This plate carries the working head of a small mill across its bridge. Datum: midway between the two rails, on the guide blocks' front faces; x along the rails, y forward, z up; mm.

- Four guide blocks, 34 high and 40 long, centred at x ±30, z ±49; M4 threads 13 above and below each centre.
- Nut housing on the same plane: M4 at x -3 and -21, z ±26.5.
- Head's back face at y 13: M5 screws from the head at x ±22, z ±58.5. Two 6 mm dowels stand out of it at x 0, z ±58.5.
- A fixed dust cover, 94 high and 1.5 thick, runs between saddle and head, from y 9.5 to 11, centred on z 0.
- The head weighs about 10 kg. The cutter takes 50 N, 172 below and 108 ahead of the datum.
- It must go back square after service. 300 a year.

The dust cover has to pass through the saddle's thickness, so the plate touches the head only above and below it. It is milled from 6061-T6 in the vise and left bare.

The plate is 100 mm wide and 13 mm thick at two lands, the upper 17 mm high and the lower 20 mm. Between them it drops to 8 mm and leaves a gap 100 mm high, with 1.5 mm behind the cover and 2 mm in front. All M4 heads are sunk, so none touches cover or head.

A ridge along the lower edge stands 2 mm back under the lower guide blocks and sets the saddle parallel to their rail. One dowel has a reamed hole and the other a slot, so their pitch may vary a little while the head stays square.

With the weight taken at the cutter's reach, the moment is 98 × 0.108 + 50 × 0.172 = 19 N m. Over 98 mm between rails that is about 100 N on each upper block.

The model, in OpenSCAD:

```openscad
// X saddle, in the machine's coordinates: the datum between the rails, on the guide blocks' front faces, lies at (0, -133, 367).

$fn = 96;
eps = 0.01;

// M4 cap screws
CLEARANCE = 4.5;
COUNTERBORE = 8;
GRIP = 3.5;
LEAD_IN = 0.5;

SIDE_IN = 157;
SIDE_T = 18;
SIDE_OUT = SIDE_IN + SIDE_T;
DOWEL_D = 6;
DOWEL_FIT = 0.02;  // dowel-pin reamers are so much under and over size
REGISTER = 2;
TRAVEL = 200;  // from limit switch to limit switch
OVERRUN = 2;  // on from each to its buffer
STROKE = TRAVEL + 2 * OVERRUN;
CENTRE_HEIGHT = 21;
FIXED_AT = 47.5;
FIXED_L = 18.5;
BUFFER_H = 5;
BUFFER_SUNK = 2;
HOUSING_L = 32;
HOUSING_WING = 31.5;
BUFFER_AT = FIXED_AT + FIXED_L - BUFFER_SUNK;
NUT_HOME = BUFFER_AT + BUFFER_H;
GUIDE_W = 34;
GUIDE_HOLES = 26;
X_AXIS_Y = -154;
X_AXIS_Z = 367;
X_RAIL_HALF = 49;
X_GUIDE_HALF = 30;
X_NOW = 94;  // from the buffer at the motor's end
X_NUT = SIDE_OUT - NUT_HOME - X_NOW;
X_SADDLE_Y = X_AXIS_Y + CENTRE_HEIGHT;
X_SADDLE_W = 100;
X_SADDLE_H = 134;
X_SADDLE_T = 8;
X_LAND_H = 17;
X_RIDGE_W = 4;
HEAD = STROKE / 2 - X_NOW;  // the frame of all that crosses the bridge
Z_BASE_REAR = -120;
Z_BASE_SCREW_D = 5;

function pair(half, middle = 0) = [middle - half, middle + half];
function grid(xs, ys, zs) = [for (x = xs, y = ys, z = zs) [x, y, z]];

HOUSING_SCREWS = grid(
    [for (along = pair(9, HOUSING_L / 2)) X_NUT - HEAD - along],
    [X_SADDLE_Y],
    pair(HOUSING_WING - 5, X_AXIS_Z)
);
X_GUIDE_SCREWS = grid(
    pair(X_GUIDE_HALF),
    [X_SADDLE_Y],
    [for (rail = pair(X_RAIL_HALF, X_AXIS_Z)) each pair(GUIDE_HOLES / 2, rail)]
);
LAND_Z = pair((X_SADDLE_H - X_LAND_H) / 2, X_AXIS_Z);
Z_BASE_SCREWS = grid(pair(22), [Z_BASE_REAR], LAND_Z);
Z_BASE_DOWELS = grid([0], [Z_BASE_REAR], LAND_Z);

thickness = Z_BASE_REAR - X_SADDLE_Y;
datum = X_AXIS_Z - X_RAIL_HALF - GUIDE_W / 2;

// A block between two values on each axis.
module slab(xs, ys, zs) {
    translate([xs[0], ys[0], zs[0]])
        cube([xs[1] - xs[0], ys[1] - ys[0], zs[1] - zs[0]]);
}

// A cylinder along y from each place.
module rod(places, d, start, end) {
    for (place = places)
        translate(place)
            rotate([-90, 0, 0])
                translate([0, 0, start])
                    cylinder(d = d, h = end - start);
}

// A bore that something fits, with its lead-in.
module seat(place, d, depth) {
    rod([place], d, -depth - eps, eps);
    translate(place)
        rotate([-90, 0, 0])
            translate([0, 0, -LEAD_IN])
                cylinder(r1 = d / 2, r2 = d / 2 + LEAD_IN + eps, h = LEAD_IN + eps);
}

// Takes a pair of dowels: a reamed hole, and a slot that points at it, so that their pitch may stray.
module hole_and_slot(dowels, d, depth) {
    width = d + DOWEL_FIT;
    seat(dowels[0], width, depth);
    hull()
        for (z = pair((d + 2 - width) / 2))
            rod([dowels[1] + [0, 0, z]], width, -depth - eps, eps);
}

// Clearance holes through the grip, counterbored for the heads.
module clear(places) {
    rod(places, CLEARANCE, -eps, GRIP + eps);
    rod(places, COUNTERBORE, GRIP, thickness + eps);
}

difference() {
    union() {
        slab(pair(X_SADDLE_W / 2), [X_SADDLE_Y, Z_BASE_REAR], pair(X_SADDLE_H / 2, X_AXIS_Z));
        slab(pair(X_SADDLE_W / 2), [X_SADDLE_Y - REGISTER, Z_BASE_REAR], [datum - X_RIDGE_W, datum]);  // datum for the lower blocks
    }
    slab(
        pair(X_SADDLE_W / 2 + eps),
        [X_SADDLE_Y + X_SADDLE_T, Z_BASE_REAR + eps],
        pair(X_SADDLE_H / 2 - X_LAND_H, X_AXIS_Z)
    );  // the way cover passes here
    clear(X_GUIDE_SCREWS);
    clear(HOUSING_SCREWS);
    rod(Z_BASE_SCREWS, Z_BASE_SCREW_D, -thickness - eps, eps);
    hole_and_slot(Z_BASE_DOWELS, DOWEL_D, thickness);
}
```
